Inside a robot's wrist a wall must part a reducer's oil from the dry arm behind it and hold the front bearing of a 50 mm drive tube. The tube turns at up to 4,000 rpm and weighs 5 kg; this bearing also holds it endways.

Datum: the shoulder in the aluminium wrist casting, forward positive. From the shoulder to 12 mm the casting has a 168.93 mm bore; behind it the bore is 164 mm. The reducer's fixed case begins at 14 mm and covers diameters 158 to 170. Its carrier, up to 152 mm across, turns from 14 mm on.

The bearing, 50 × 80 × 16, must lie from −26 to −10 mm, with circlips on the tube at both sides. A retainer with four M5 on a 96 mm circle holds it from behind. The lip seal is 50 × 68 × 8. 400 a year.

Everything here is round, so I turn it in 6061, which grows with the aluminium casting and keeps its press fit when warm.

The disc is 169 mm across, 0.07 mm over the bore, and rests on the shoulder. Its rim rises to 13.8 mm, 0.2 mm short of the reducer's case, so it can't creep out. Inside the rim the face lies at 12 mm and clears the turning carrier by 2 mm.

A hub of 110 mm reaches back to −26 mm. The bearing sits there in a bore 0.03 mm under size, against a shoulder with a 72 mm opening, wide enough for the front circlip. The hub's 15 mm wall holds the M5 threads, which end blind, so no oil can pass.

The seal sits in front, in a 68 mm bore with a 56 mm shoulder behind it. A sharp mouth could cut the seal's rubber as it is pressed in, so a lead-in chamfer 1 mm deep at 20° to the axis opens the mouth to 68.7 mm and leaves 7 mm of full bore to grip the seal. A 0.8 mm chamfer leads the disc into its seat.

The part in FreeCAD (millimetres):

```python
"""A4 seal plate."""

import math
import FreeCAD as App
import Part
from FreeCAD import Vector

TIGHT = 0.03
PITCH = {3: 0.5, 4: 0.7, 5: 0.8, 6: 1, 8: 1.25, 10: 1.5, 12: 1.75, 16: 2, 20: 2.5, 24: 3}
TAP_DRILL = {3: 2.5, 4: 3.3, 5: 4.2, 6: 5, 8: 6.8, 10: 8.5, 12: 10.2, 16: 14, 20: 17.5, 24: 21}
JIG_DRILL_POINT = 118
B6010 = (50, 80, 16)
A4_TUBE = 50


def polar(radius, angle):
    return radius * math.cos(math.radians(angle)), radius * math.sin(math.radians(angle))


def circle(d, count):
    """A bolt circle; it straddles the axes."""
    return [polar(d / 2, 180 / count + 360 * k / count) for k in range(count)]


def turned(profile):
    """Revolves corners (radius, height) about Z."""
    points = [Vector(r, 0, z) for r, z in profile]
    face = Part.Face(Part.makePolygon(points + points[:1]))
    return face.revolve(Vector(0, 0, 0), Vector(0, 0, 1), 360)


def tapped_hole(d, depth, angle):
    """Cutter for a blind tapped hole going up from z = 0; d is the thread, depth its length."""
    drill = TAP_DRILL[d]
    deep = depth + 2 * PITCH[d]
    tip = deep + drill / 2 / math.tan(math.radians(angle / 2))
    return turned([(0, -0.5), (d / 2, -0.5), (d / 2, depth), (drill / 2, depth), (drill / 2, deep), (0, tip)])


SEAL_PLATE, SEAL_PLATE_HEIGHT = 169, 12
CHAMFER = 0.5
LEAD = 0.8  # on the lower edge of the top step

SEAL_PLATE_HUB = 26
A4_SEAL = (A4_TUBE + 0.1, 68, 8)
RETAINER = 110
RETAINER_BORE = 72
SEAL_PLATE_RIM = SEAL_PLATE_HEIGHT + 1.8
SEAL_LEAD, SEAL_LEAD_ANGLE = 1, 20  # chamfer at the seal bore's mouth: depth, and angle to the axis

bearing_seat = (B6010[1] - TIGHT) / 2
bearing_end = B6010[2] - SEAL_PLATE_HUB
seal_floor = SEAL_PLATE_HEIGHT - A4_SEAL[2]
rim_bore = (SEAL_PLATE - 9) / 2

# Corners (radius, z) from the bottom up
outside = [
    (RETAINER / 2 - CHAMFER, -SEAL_PLATE_HUB),
    (RETAINER / 2, -SEAL_PLATE_HUB + CHAMFER),
    (RETAINER / 2, 0),
    (SEAL_PLATE / 2 - LEAD, 0),
    (SEAL_PLATE / 2, LEAD),
    (SEAL_PLATE / 2, SEAL_PLATE_RIM - CHAMFER),
    (SEAL_PLATE / 2 - CHAMFER, SEAL_PLATE_RIM),
]
inside = [
    (bearing_seat + CHAMFER, -SEAL_PLATE_HUB),
    (bearing_seat, -SEAL_PLATE_HUB + CHAMFER),
    (bearing_seat, bearing_end),
    (RETAINER_BORE / 2, bearing_end),
    (RETAINER_BORE / 2, 0),
    (28, 0),
    (28, seal_floor),
    (A4_SEAL[1] / 2, seal_floor),
    (A4_SEAL[1] / 2, SEAL_PLATE_HEIGHT - SEAL_LEAD),
    (A4_SEAL[1] / 2 + SEAL_LEAD * math.tan(math.radians(SEAL_LEAD_ANGLE)), SEAL_PLATE_HEIGHT),  # the bore widens to it as a cone
    (rim_bore, SEAL_PLATE_HEIGHT),
    (rim_bore, SEAL_PLATE_RIM - CHAMFER),
    (rim_bore + CHAMFER, SEAL_PLATE_RIM),
]
piece = turned(outside + inside[::-1])

# bearing retainer
tap = tapped_hole(5, 12, JIG_DRILL_POINT)
retainer_taps = [tap.translated(Vector(x, y, -SEAL_PLATE_HUB)) for x, y in circle(96, 4)]

result = piece.cut(retainer_taps)
Part.show(result)
```
